A lifting platform stands on four screws. Design the foot that holds one screw's bearing and the guide post beside it. Datum: screw axis, on the milled seat of the floor plate.

- Bearing: 47 mm outside, 20.6 high, top at 58; abutment 40 across. A 60 mm square retainer with M5 screws at ±21 clamps it from above. A 40 x 7 cap seals the bottom.
- Post: 25 mm, at x 80, its lower end 54 above the seat, held by an M8 screw from below.
- Floor plate: M8 screws at (36, ±19); 6 mm pins, 9 high, at (−22, 22) and (95, −20).
- A pinion, 85 mm across, turns from 66 to 86 above the seat.
- The moving carrier works down to 104; the foot must stop it 3 lower.

Walls stand at x 117 and y 50. Thrust is 6.3 kN both ways, and the post takes 400 N sideways. 1,200 a year.

Screw and post must stand parallel, so one block holds both, and their seats are bored in one set-up. I mill it from 6061-T6 flat bar, 60 mm wide and 135 mm long.

The block has two heights. Round the screw it is 57.8 mm high, 0.2 mm below the bearing's top, so the retainer squeezes the outer ring. From x = 52 it rises to 101 mm, clear of the pinion. That end holds 47 mm of the post, and its top is the carrier's lower stop.

Under the bearing a 40 mm throat leaves a shoulder of 478 mm². At 6.3 kN it bears 13 MPa, which aluminium stands easily. Upward pull goes through four M5 threads, 14 mm deep. The M8 threads underneath are 20 mm deep, and the two pin holes 10 mm.

The part in OpenSCAD (millimetres):

```openscad
// Lift foot. Carries a screw's bearing and a guide post; its high end is the lift's lower stop.

$fn = 96;
eps = 0.01;

GROUND = 25;
FLOOR_T = 8;
FLOOR_Z = GROUND + FLOOR_T;
SEAT_DEEP = 1;
SEAT_Z = FLOOR_Z - SEAT_DEEP;
OVERRUN = 3;
PINION_Z = 98;
JOURNAL = 20;
SCREW_BEARING = [JOURNAL, 47, 20.6];
SPACER = [27, 8];
RETAINER_SCREWS = 21;
BEARING_TOP = PINION_Z - SPACER[1];
BEARING_Z = BEARING_TOP - SCREW_BEARING[2];
BEARING_SEAT = SCREW_BEARING[1] + 0.01;  // H7
CARRIER_Z = 136;
STATION_W = 60;
STATION_BACK = 30;
GUIDE_OUT = 80;
FOOT_END = 105;
FOOT_STEP = 52;
FOOT_H = CARRIER_Z - OVERRUN - SEAT_Z;
FOOT_LOW = BEARING_TOP - SEAT_Z - 0.2;  // the retainer squeezes the bearing's outer ring
FOOT_THROAT = 40;
FOOT_SCREWS = [[36, -19], [36, 19]];
FOOT_DOWELS = [[-22, 22], [95, -20]];
GUIDE_D = 25;
GUIDE_SUNK = 47;
PITCH = [[3, 0.5], [4, 0.7], [5, 0.8], [6, 1], [8, 1.25], [10, 1.5], [12, 1.75]];
CLEAR = [[3, 3.4], [4, 4.5], [5, 5.5], [6, 6.6], [8, 9], [10, 11]];
DOWEL = 6;

function square_of(half) = [for (sx = [1, -1], sy = [1, -1]) [sx * half, sy * half]];

module up(points, z = 0) {
    for (p = points) translate([p[0], p[1], z]) children();
}

module down(points, z = 0) {
    up(points, z) rotate([180, 0, 0]) children();
}

// A round hole under the origin, with a chamfer at the mouth if asked.
module bore(d, depth, lead_in = 0) {
    translate([0, 0, -depth]) cylinder(h = depth + eps, d = d);
    if (lead_in > 0)
        translate([0, 0, -lead_in])
            cylinder(h = lead_in + eps, r1 = d / 2, r2 = d / 2 + lead_in + eps);
}

// A blind thread; the core hole runs on for three pitches.
module tapped(m, depth) {
    pitch = lookup(m, PITCH);
    bore(m, depth);
    bore(round((m - pitch) * 10) / 10, depth + 3 * pitch);
}

RETAINER_BOLTS = square_of(RETAINER_SCREWS);
RETAINER_THREAD = 14;

difference() {
    rotate([90, 0, 0])
        linear_extrude(height = STATION_W, center = true)
            polygon([
                [-STATION_BACK, 0], [FOOT_END, 0], [FOOT_END, FOOT_H],
                [FOOT_STEP, FOOT_H], [FOOT_STEP, FOOT_LOW], [-STATION_BACK, FOOT_LOW]
            ]);
    down([[0, 0]]) bore(FOOT_THROAT, FOOT_LOW, 0.5);
    up([[0, 0]], FOOT_LOW) bore(BEARING_SEAT, FOOT_LOW + SEAT_Z - BEARING_Z, 0.5);
    up(RETAINER_BOLTS, FOOT_LOW) tapped(5, RETAINER_THREAD);
    up([[GUIDE_OUT, 0]], FOOT_H) bore(GUIDE_D, GUIDE_SUNK, 0.5);
    down([[GUIDE_OUT, 0]]) bore(lookup(8, CLEAR), FOOT_H);
    down(FOOT_SCREWS) tapped(8, 20);
    down(FOOT_DOWELS) bore(DOWEL, 10);
}
```
